This is the middle bone of a robotic thumb. It turns on the thumb's base and carries the tip. Datum: its lower joint axis = x; y to the back, z toward the tip.

- Lower joint: a carrier 14 mm wide stands between its flanks. It is rounded 3 mm about the axis, and 2.3 mm about the second link's pin at (-9.3, -1). Two pressed bushes, 4 mm outside, have 5 mm flanges seated at x = ±8.5. The axle's 5 mm heads reach x = ±9.9 and must not stand proud.
- A 2 mm pin, 20 mm long and tight, crosses at (3.8, -2.6). A link pushes on it with 210 N when the tip presses 12 N.
- Upper joint at (-10, 33): a 2 mm pin turns in this part, inside a fork 7.6 mm wide.
- A second link runs inside from (-9.3, -1) to (-1.6, 30), up to 8.3 mm wide.
- Bend: 42° to the front.
- Width at most 26 mm. Visible, indoors.
- 2,000 a year.

A link has to run through the middle and a wide carrier has to fit at the bottom, so the segment is a tapered tube, die-cast in A380 on a core drawn along z. It narrows from 19.9 mm at the joint to 17 mm. Inside, at the joint, it is 14.6 mm wide: 0.3 mm clear of the carrier on each side.

The axle's heads need depth that the tube doesn't have. Round bosses of 7.7 mm radius widen the joint to 22 mm, and 6 mm recesses in them, formed by slides, seat the bush flanges at x = ±8.5 and hide the heads. The same bosses give the link's pin about 2.6 mm of grip per side: 210 / (2 × 2 × 2.6) = 20 MPa.

The tip hangs on a tongue about 7.2 mm wide that grows out of the front wall and fits the tip's fork. Its eye is reamed to 2.03 mm, so the pin turns there.

The front wall begins only above z = 9, which lets the carrier through as the thumb bends: its eye at (-9.3, -1) then swings up to z = 7.8. The back wall is notched up to z = 4.6 over 14.2 mm, though the carrier would stay 2 mm clear of that wall without it.

The part in CadQuery (millimetres):

```python
"""Thumb middle."""

import math
import cadquery as cq

DRAFT = 0.7  # degrees, on castings
RUN = 0.03  # a pin's play in a reamed eye
TIGHT = 0.02
PIN = 2  # hardened dowels, m6
LEAD_IN = 0.3  # the chamfer at the mouth of a reamed hole
JOINT_BUSH_D = 4
THUMB_JOINT_FACE = 8.5
THUMB_TIP_JOINT = (-10, 33)
THUMB_CRANK_1 = (3.8, -2.6)
THUMB_TUBE = ((-9, 10.4, -12.2, 6.7, 5.5, 5), (30, 8.5, -11.7, 5.2, 5, 4.5))
THUMB_ROOM = ((-9.1, 7.45, -10.8, 5.4, 3.1, 2.6), (30.1, 6.9, -10.3, 3.9, 3.6, 3.1))
THUMB_LOW, THUMB_NOTCH = [(-13, 9.9), (-7.95, 8.3, 1.5), (-7.75, 0)], 4.6  # the lower edge clears the carrier's eye; the notch is in the back wall
THUMB_HIGH = [(-13, 24.4), (-4.6, 24, 1), (-3.6, 26.2), (1, 26.6), (7, 29.4)]
THUMB_BOSS_R, THUMB_BOSS_OUT, THUMB_BOSS_EDGE, THUMB_RECESS_D = 7.7, 11, 1.1, 6
THUMB_TONGUE = 3.6  # half width of the lug that carries the tip
FAR = 60  # past the edge of any small piece


def outline(work, corners):
    """A closed wire on the workplane from corners (u, v) or (u, v, radius)."""
    neighbours = zip([corners[-1], *corners], corners, [*corners[1:], corners[0]])
    for k, (before, here, after) in enumerate(neighbours):
        p = cq.Vector(*here[:2])
        a = (cq.Vector(*before[:2]) - p).normalized()
        b = (cq.Vector(*after[:2]) - p).normalized()
        r, half = here[2] if len(here) > 2 else 0, a.getAngle(b) / 2
        start = p + a * (r / math.tan(half))
        work = work.lineTo(start.x, start.y) if k else work.moveTo(start.x, start.y)
        if r:
            middle = p + (a + b).normalized() * (r / math.sin(half) - r)
            end = p + b * (r / math.tan(half))
            work = work.threePointArc((middle.x, middle.y), (end.x, end.y))
    return work.close()


def prism(corners):
    """An outline in y and z, drawn along x through everything."""
    return outline(cq.Workplane("YZ", origin=(-FAR, 0, 0)), corners).extrude(2 * FAR)


def wedge(low, high, start, end):
    """All that lies within a half width that runs from low at z = start to high at z = end."""
    return (
        cq.Workplane("XZ", origin=(0, FAR, 0))
        .polyline([(-low, start), (low, start), (high, end), (-high, end)])
        .close()
        .extrude(2 * FAR)
    )


def tube(ends, wall=0):
    """A tapered solid along z with rounded corners; with a wall, the room inside it, which runs a little past both ends."""
    past = 0.01 * bool(wall)
    sections = []
    for (z, w, front, back, a, b), shift in zip(ends, (-past, past)):
        u, front, back, a, b = w - wall, front + wall, back - wall, a - wall, b - wall
        corners = [(-u, front, a), (u, front, a), (u, back, b), (-u, back, b)]
        sections.append(outline(cq.Workplane("XY", origin=(0, 0, z + shift)), corners).val())
    return cq.Workplane(obj=cq.Solid.makeLoft(sections, True))


def under(edge):
    """All that lies under an edge, given as corners (y, z) from the front to the back."""
    return prism([(FAR, -FAR), (FAR, edge[-1][1]), *edge[::-1], (-FAR, edge[0][1]), (-FAR, -FAR)])


def over(edge):
    return prism([(-FAR, 2 * FAR), (-FAR, edge[0][1]), *edge, (FAR, edge[-1][1]), (FAR, 2 * FAR)])


def thumb_tongue():
    (y, z), r = THUMB_TIP_JOINT, 2.7
    front, back = (-11.6, 18), (-9.6, 18)

    def touch(corner, side):
        """Where the line from a corner touches the round end."""
        dy, dz = corner[0] - y, corner[1] - z
        a = math.atan2(dz, dy) + side * math.acos(r / math.hypot(dy, dz))
        return y + r * math.cos(a), z + r * math.sin(a)

    return (
        cq.Workplane("YZ", origin=(-FAR, 0, 0))
        .moveTo(*front)
        .lineTo(*back)
        .lineTo(*touch(back, 1))
        .threePointArc((y, z + r), touch(front, -1))
        .close()
        .extrude(2 * FAR)
        .intersect(wedge(THUMB_TONGUE + 0.2, THUMB_TONGUE - 0.05, 17, 37))
    )


def thumb_step():
    """The shallow step in the middle segment's front, open toward the tip."""
    return prism([(-FAR, 12), (-3.4, 12, 1.5), (-3, 40), (-FAR, 40)]).cut(tube(THUMB_TUBE, 0.45))


def thumb_notch():
    return cq.Workplane("XY", origin=(0, 5, -1)).rect(14.2, 10).extrude(THUMB_NOTCH + 1, taper=DRAFT)


def thumb_bosses():
    (low, low_w, *_), (high, high_w, *_) = THUMB_ROOM
    return (
        cq.Workplane("YZ")
        .cylinder(2 * (THUMB_BOSS_OUT + 0.2), THUMB_BOSS_R)
        .intersect(wedge(THUMB_BOSS_OUT + 0.1, THUMB_BOSS_OUT - 0.1, -8, 8))
        .faces("<X or >X")
        .edges()
        .fillet(THUMB_BOSS_EDGE)
        .cut(wedge(low_w, high_w, low, high))
    )


middle = (
    tube(THUMB_TUBE)
    .cut(tube(THUMB_ROOM))
    .cut(under(THUMB_LOW))
    .cut(over(THUMB_HIGH))
    .cut(thumb_step())
    .cut(thumb_notch())
    .union(thumb_bosses())
    .union(thumb_tongue())
)

# For the heads of the joint's axle; slides form them.
for side in (1, -1):
    r = THUMB_RECESS_D / 2
    recess = cq.Solid.makeCone(
        r, r + 20 * math.tan(math.radians(3)), 20, cq.Vector(side * THUMB_JOINT_FACE, 0, 0), cq.Vector(side, 0, 0)
    )
    middle = middle.cut(cq.Workplane(obj=recess))

# The joint's bush and the crank's pin
middle = (
    middle.copyWorkplane(cq.Workplane("YZ", origin=(THUMB_BOSS_OUT + 0.05, 0, 0)))
    .pushPoints([(0, 0)])
    .hole(JOINT_BUSH_D)
    .copyWorkplane(cq.Workplane("YZ", origin=(THUMB_BOSS_OUT + 0.05, 0, 0)))
    .pushPoints([THUMB_CRANK_1])
    .cskHole(PIN - TIGHT, PIN + 2 * LEAD_IN, 90)
)
for side in (1, -1):
    r = (JOINT_BUSH_D + LEAD_IN) / 2
    lead = cq.Solid.makeCone(
        r, r - 0.25, 0.25, cq.Vector(side * THUMB_JOINT_FACE, 0, 0), cq.Vector(-side, 0, 0)
    )
    middle = middle.cut(cq.Workplane(obj=lead))

# The tongue's eye
middle = (
    middle.copyWorkplane(cq.Workplane("YZ", origin=(THUMB_TONGUE + 0.6, 0, 0)))
    .pushPoints([THUMB_TIP_JOINT])
    .cskHole(PIN + RUN, 3.8, 90)
)

result = middle
```
